Two straps hold each shoe on a walking trainer's foot plates, one 36 mm wide and one 30 mm. Both close by lapping one end over the other across the top of the shoe, and both are faced with loop pile. This piece is the gripping half of the closure, sewn under the upper end. The lap has a flat crown of 21.5 mm between two bends of 48 mm radius, and each strap end reaches 45° round its bend. The gap between the ends is 1.5 mm. Each closure holds about 35 N of pull, and is opened several times a day. With four closures a machine, we need 400 a year.

One piece can serve both straps if it suits the narrower one, so I make it 30 mm wide. On the wider strap it leaves 3 mm free along each edge, and the shop cuts and stocks a single size.

The tape covers the whole lap: the 21.5 mm crown and 45° of each bend, about 95 mm in all. That gives 2,800 mm² of grip, so 35 N is only 0.012 MPa in shear. The length is there for adjustment. A thicker shoe uses less of the lap, and the closure still holds.

Hook tape 1.5 mm thick fills the gap between the strap ends. It is cut flat from sheet and sewn on while the strap lies open. It needs no forming, as the soft tape bends with the strap. The model shows it closed, with an inner radius of 46.5 mm and its outer face against the strap's 48 mm bend.

The model, in OpenSCAD:

```openscad
// Foot hook tape.

$fn = 360;

HOOK_T = 1.5;
FOOT_W = 110;
FOOT_STRAP_WIDTH = 30;
FOOT_STRAP_T = 4;
FOOT_STRAP_R = 48;
FOOT_STRAP_LAP = 45;

half = FOOT_W / 2 + 1;
lap = FOOT_STRAP_T + HOOK_T;
crown = 2 * (half - FOOT_STRAP_R) + lap;
right = half - FOOT_STRAP_R;  // centre of the right bend
left = right - crown;         // centre of the left bend

function polar(r, angle) = r * [cos(angle), sin(angle)];

function arc(centre, r, from, to) =
    let (n = ceil($fn * abs(to - from) / 360))
    [for (k = [0:n]) centre + polar(r, from + (to - from) * k / n)];

// One side of the strip: a bend, the straight crown and a bend.
function crown_path(r) = concat(
    arc([right, -FOOT_STRAP_R], r, 90 - FOOT_STRAP_LAP, 90),
    arc([left, -FOOT_STRAP_R], r, 90, 90 + FOOT_STRAP_LAP)
);

// The section of the strip, with its outer crown at z = 0.
module strip() {
    near = crown_path(FOOT_STRAP_R - HOOK_T);
    far = crown_path(FOOT_STRAP_R);
    polygon(concat(far, [for (i = [len(near) - 1:-1:0]) near[i]]));
}

rotate([90, 0, 90])
    linear_extrude(FOOT_STRAP_WIDTH, center = true)
        strip();
```
